Front wall of an outdoor drone station, 750 wide and 361 mm high. Datum: outer face, mid-width, underside.

- A drawer passes through. Its closing plate has a raised back of 596 x 187, from 53 to 240 up, which needs 4 mm all round.
- Floor edge behind: fixing points at x 0 and ±346, 14 up.
- Side walls: x ±361, at 121 and 268 up, and on top 23 back.
- Inner frame: x ±323 at 45, 146 and 244 up; x 0 and ±302 at 33 up.
- Flap hinge: x 0 and ±291, 267.4 up.
- Roof hinge on top: x 0 and ±243, 60.6 back; the roof's gas spring, at x -338, pushes it forward with 140 N.
- Nameplate: x ±130, 305 up. Light bar, 508 lit: 283.5 up. Camera: axis 340 up, fixings at x ±65.
- The pad's M8 anchors must be reachable from outside: x ±333, 11 in front.
- Rain, sun and bare hands. 60 a year.

The wall has to be a frame round a large hole, a hinge seat and a foot at once, so I fold all three from one 2 mm sheet of 5052. It is laser-cut and bent, which needs no tool of its own.

The opening is 604 x 195 mm, 4 mm larger than the plate's back on every side. That leaves 117 mm of wall above it. The top folds back by 69 mm: this stiffens the strip over the opening and puts 8.4 mm of metal behind the centres of the hinge holes. The spring's 140 N then runs along the flange. As it pushes 338 mm left of the middle, the left hole takes the most: 140 / 3 + 140 x 338 / (2 x 243) = 144 N. On 3.2 x 2 mm of sheet that is 23 MPa, and 5052-H32 yields only at about 190 MPa.

The foot folds forward by 20 mm, so its 9 mm holes lie in the open. The light shines through a 4 mm slot, with a 4.5 mm hole in its middle that centres the bar. The camera looks through a hexagon 25 mm across corners, whose upper side is 6.2 mm from the start of the top bend. At 33 mm across corners it would be only 2.7 mm away, over the mouth of the bending die, and folding would pull it out of shape. Fixing holes are 3.3 mm, for rivets and screws alike, and the cut edges are broken by 0.3 mm for the hands.

CAD program (CadQuery, mm):

```python
"""Front panel."""

import cadquery as cq

SIDES = (-1, 1)

T = 2  # sheet; every bend has an inside radius of one thickness
EDGE_BREAK = 0.3
RIVET_HOLE = 3.3
WIDTH, HEIGHT = 750, 361
HALF = WIDTH / 2
BROW = 69  # top flange of the front panel
TOE, BOLT_X, BOLT_Y, BOLT_HOLE = 20, 333, 11, 9  # base flange, holes for M8
SKIRT_Z, SKIRT_X = 14, (-346, 0, 346)  # rivets into the floor
CORNER_X, CORNER_Z, BROW_Y = 361, (121, 268), 23  # rivets into the sides
MOUTH_X, MOUTH_Z = 302, (49, 244)  # the opening
JAMB_X, JAMB_Z = 323, (45, 146, 244)  # rivets of the opening frame
SILL_RIVET_X, SILL_RIVET_Z = (-302, 0, 302), 33
PORT_Z, PORT_R, PORT_SCREW_X = 340, 12.5, 65  # hexagonal camera port, small enough to keep clear of the top bend
LIGHT_Z, LIGHT_L, LIGHT_W, LIGHT_PIP = 283.5, 508, 4, 4.5
NAME_Z = 305
NAME_RIVET_X = 130
KNUCKLE = 5.6
HINGE_HOLES = 11.4
FLAP_PIN = (2 * T + KNUCKLE / 2, 256)  # y, z
FLAP_HINGE_X = (-291, 0, 291)
PACKING = 3
ROOF_PIN = (72, HEIGHT + PACKING + KNUCKLE / 2)  # y, z
ROOF_HINGE_X = (-243, 0, 243)

# x, z of the holes in the upright sheet
FRONT_SKIRT_RIVETS = [(x, SKIRT_Z) for x in SKIRT_X]
FRONT_RIVETS = [(s * CORNER_X, z) for s in SIDES for z in CORNER_Z]
FRAME_RIVETS = [(s * JAMB_X, z) for s in SIDES for z in JAMB_Z] + [(x, SILL_RIVET_Z) for x in SILL_RIVET_X]
LINTEL_RIVETS = [(x, FLAP_PIN[1] + HINGE_HOLES) for x in FLAP_HINGE_X]
NAME_RIVETS = [(s * NAME_RIVET_X, NAME_Z) for s in SIDES]
PORT_SCREWS = [(s * PORT_SCREW_X, PORT_Z) for s in SIDES]

# x, y of the holes in the flanges
BROW_RIVETS = [(s * CORNER_X, BROW_Y) for s in SIDES] + [(x, ROOF_PIN[0] - HINGE_HOLES) for x in ROOF_HINGE_X]
BASE_BOLTS = [(s * BOLT_X, -BOLT_Y) for s in SIDES]

# the folded sheet, with rounded free corners
panel = (
    cq.Workplane("YZ", origin=(-HALF, 0, 0))
    .moveTo(BROW, HEIGHT)
    .lineTo(2 * T, HEIGHT)
    .tangentArcPoint((0, HEIGHT - 2 * T), relative=False)
    .lineTo(0, 2 * T)
    .tangentArcPoint((-T, T), relative=False)
    .lineTo(-TOE, T)
    .lineTo(-TOE, 0)
    .lineTo(-T, 0)
    .tangentArcPoint((T, 2 * T), relative=False)
    .lineTo(T, HEIGHT - 2 * T)
    .tangentArcPoint((2 * T, HEIGHT - T), relative=False)
    .lineTo(BROW, HEIGHT - T)
    .close()
    .extrude(WIDTH)
    .edges("|Z and (>Y or <Y)")
    .fillet(3)
)

# openings
upright = cq.Workplane("XZ", origin=(0, T, 0))
mouth = (
    upright.center(0, sum(MOUTH_Z) / 2)
    .rect(2 * MOUTH_X, MOUTH_Z[1] - MOUTH_Z[0])
    .extrude(T)
    .edges("|Y")
    .fillet(2)
)
port = upright.center(0, PORT_Z).polygon(6, 2 * PORT_R).extrude(T)
light = upright.center(0, LIGHT_Z).slot2D(LIGHT_L, LIGHT_W).extrude(T)
pip = upright.center(0, LIGHT_Z).circle(LIGHT_PIP / 2).extrude(T)  # centres the light bar
panel = panel.cut(mouth).cut(port).cut(light).cut(pip)

# break the rims of both sides; edges across the sheet and along the bends stay
panel = (
    panel.edges()
    .filter(lambda e: abs(e.Length() - T) > 0.01 and abs(e.Length() - WIDTH) > 0.01)
    .chamfer(EDGE_BREAK)
)

# rivet and bolt holes
panel = (
    panel.copyWorkplane(cq.Workplane("XZ"))
    .pushPoints(FRONT_SKIRT_RIVETS + FRONT_RIVETS + FRAME_RIVETS + LINTEL_RIVETS + NAME_RIVETS + PORT_SCREWS)
    .circle(RIVET_HOLE / 2)
    .cutThruAll()
    .copyWorkplane(cq.Workplane("XY"))
    .pushPoints(BROW_RIVETS)
    .circle(RIVET_HOLE / 2)
    .cutThruAll()
    .copyWorkplane(cq.Workplane("XY"))
    .pushPoints(BASE_BOLTS)
    .circle(BOLT_HOLE / 2)
    .cutThruAll()
)

result = panel
```
